- Task: seal the joint between a robot's connector plate and its cast base against dust, splashes and oily hands.
- Plate: steel, flat, 6 mm thick, 184 × 116 mm with 6 mm corners. Its centre is the datum, u across and v up.
- Base: a painted face left as cast, with an opening 146 × 82 mm, corners 10 mm, centred on the datum. Connector backs and cables fill this opening and must stay free.
- Six M6 screws pull the two together, at u = −83, 0 and 83, v = ±49.
- The plate is taken off now and then for service, and the seal should survive that.
- 5 to 40 °C, indoors.
- Quantity: 400 a year.

A cast, painted face is not flat enough for a thin paper seal, so the gasket is soft and 2 mm thick. It is meant to be squeezed to 1.6 mm, a fifth of its thickness, which lets it follow the casting. NBR withstands the oil that hands and hoses bring.

The frame is 17 mm wide on all sides. That puts the screws within it: 4.7 mm of rubber remain between the upper and lower holes and the window, and 5.7 mm to the outer edge. The window is 150 × 82 mm, so at the ends it stands 2 mm back from the opening and does not creep into the cables' way.

Outline, window and 6.6 mm holes are all through cuts in flat sheet. One steel-rule die makes them in a stroke, and at 400 a year such a cheap die is soon paid for.

The model, in FreeCAD:

```python
"""Connector gasket. ."""

import FreeCAD as App
import Part
from FreeCAD import Vector

CLEAR = {3: 3.4, 4: 4.5, 5: 5.5, 6: 6.6, 8: 9, 10: 11, 12: 13.5, 14: 15.5, 16: 17.5, 20: 22}
PANEL_W, PANEL_H, RIM = 184, 116, 17
PANEL_SCREWS = [(u, v) for u in (-83, 0, 83) for v in (-49, 49)]
GASKET = 2


def oblong(length, width, radius, z, t):
    box = Part.makeBox(length, width, t, Vector(-length / 2, -width / 2, z))
    upright = [e for e in box.Edges if abs(e.CenterOfMass.z - (z + t / 2)) < 0.001]
    return box.makeFillet(radius, upright)


def pierce(sheet, points, d, t):
    """Round holes, right through the sheet."""
    return sheet.cut([Part.makeCylinder(d / 2, t + 2, Vector(x, y, -1)) for x, y in points])


def window(sheet, length, width, radius, t):
    return sheet.cut(oblong(length, width, radius, -1, t + 2))


def lid(width, height, t, screws):
    return pierce(oblong(width, height, 6, 0, t), screws, CLEAR[6], t)


width = PANEL_W
height = PANEL_H
screws = PANEL_SCREWS

part = lid(width, height, GASKET, screws)
part = window(part, width - 2 * RIM, height - 2 * RIM, 10, GASKET)

result = part
Part.show(result)
```
